Needed: a mount for a depth camera on an upright aluminium pole, 25 mm outside with a 2 mm wall. The tube's diameter strays by up to 0.2 mm.

The camera looks out level. Its back has two M3 threads, 45 mm apart and 4 mm deep, and between it and your part lies the 3 mm back wall of a plastic hood. Camera and hood together weigh well under 0.3 kg. The fitter has to set height and direction on the finished machine, with one tool and one hand, and then fix both. The pole's top is open until the end of assembly, so you may come from above.

The robot shakes a little on concrete paths, in damp air. Ten of these a year.

With so light a load, a plain block that slides over the pole is enough. I mill it from 6061, 56 x 39 x 15 mm, and anodise it.

The bore is 25.3 mm, which passes the thickest tube, with a 1 mm lead-in at both ends. One M6 set screw from behind fixes height and direction together, so the fitter needs one key. The wall there is 6.9 mm thick, nearly seven turns of thread. The screw may mark the tube, which I accept at the back of the pole. A slit clamp would spare it, but costs another cut and a longer block.

Two 3.4 mm holes, 45 mm apart, run from back to front on either side of the bore. Long M3 screws go through block and hood into the camera, so one pair holds all three. The holes keep 8 mm from the bore and are drilled in a jig.

The part in build123d (millimetres):

```python
"""Camera clamp."""

import math
from functools import cache
from build123d import *

TUBE_PLAY, LEAD_IN = 0.3, 1  # in the bores that take stock tube, which strays 0.2
POLE_D = 25
CAMERA_SCREWS = 45
CAMERA_CLAMP = (56, 39, 15)
PITCH = {2.5: 0.45, 3: 0.5, 4: 0.7, 5: 0.8, 6: 1, 8: 1.25, 10: 1.5}
CLEAR = {2.5: 2.9, 3: 3.4, 4: 4.5, 5: 5.5, 6: 6.6, 8: 9, 10: 11}
CUT = Mode.SUBTRACT
HERE = [Pos()]


def frame(origin, z, x):
    return Plane(origin, x_dir=x, z_dir=z).location


def outline(corners, plane=Plane.XY):
    """A sketch through corners (u, v). A third number rounds that corner, or chamfers it if negative."""
    points, ends, edges = [Vector(c[0], c[1]) for c in corners], [], []
    for k, corner in enumerate(corners):
        p, size = points[k], corner[2] if len(corner) > 2 else 0
        back, ahead = (points[k - 1] - p).normalized(), (points[(k + 1) % len(points)] - p).normalized()
        half = math.radians(back.get_angle(ahead)) / 2
        leg = size / math.tan(half) if size > 0 else -size
        crown = p + (back + ahead).normalized() * (size / math.sin(half) - size) if size > 0 else None
        ends.append((p + back * leg, crown, p + ahead * leg))
    for k, (start, crown, end) in enumerate(ends):
        if (start - ends[k - 1][2]).length > 1e-6:
            edges.append(Edge.make_line(ends[k - 1][2], start))
        if (end - start).length > 1e-6:
            edges.append(Edge.make_line(start, end) if crown is None else Edge.make_three_point_arc(start, crown, end))
    return Face(Wire(edges)).moved(plane.location)


def slab(w, length, z0, z1, at=HERE, r=0, mode=Mode.ADD):
    """A block w x length from z0 to z1, its upright edges rounded by r."""
    face = outline([(sx * w / 2, sy * length / 2, r) for sx, sy in ((-1, -1), (1, -1), (1, 1), (-1, 1))], Plane.XY.offset(z0))
    with Locations(*at):
        add(Solid.extrude(face, (0, 0, z1 - z0)), mode=mode)


def sink_profile(places, profile):
    """Cuts a hole of this profile (diameter, depth) down from each place."""
    corners = [(0, -profile[0][1]), *[(d / 2, -z) for d, z in profile]] + [(0, -profile[-1][1])] * (profile[-1][0] > 0)
    with Locations(*places):
        add(Solid.revolve(outline(corners, Plane.XZ), 360, Axis.Z), mode=CUT)


def drill(places, d, depth, blind=False):
    sink_profile(places, [(d, 0), (d, depth)] + [(0, depth + 0.3 * d)] * blind)


def tap(places, m, depth, blind=False):
    """A coarse thread; a blind one is drilled three pitches deeper."""
    core, floor = round(m - PITCH[m], 1), depth + 3 * PITCH[m]
    sink_profile(places, [(m, 0), (m, depth)] + [(core, depth), (core, floor), (0, floor + 0.3 * core)] * blind)


def tube_bore(mouth, tube, depth, through=True):
    """A bore for stock tube, with a lead-in at each open end."""
    d = tube + TUBE_PLAY
    sink_profile([mouth], [(d + 2 * LEAD_IN, 0), (d, LEAD_IN), *([(d, depth - LEAD_IN), (d + 2 * LEAD_IN, depth)] if through else [(d, depth)])])


def camera_screws():
    return [frame((s * CAMERA_SCREWS / 2, -CAMERA_CLAMP[1] / 2, 0), (0, -1, 0), (1, 0, 0)) for s in (-1, 1)]


def camera_set_screw():
    return frame((0, -CAMERA_CLAMP[1] / 2, 0), (0, -1, 0), (1, 0, 0))


@cache
def make_camera_clamp():
    w, length, h = CAMERA_CLAMP
    with BuildPart() as clamp:
        slab(w, length, -h / 2, h / 2, r=-1.5)
        tube_bore(Pos(0, 0, h / 2), POLE_D, h)
        drill(camera_screws(), CLEAR[3], length)
        tap([camera_set_screw()], 6, 8.5)
    return clamp.part


result = make_camera_clamp()
```
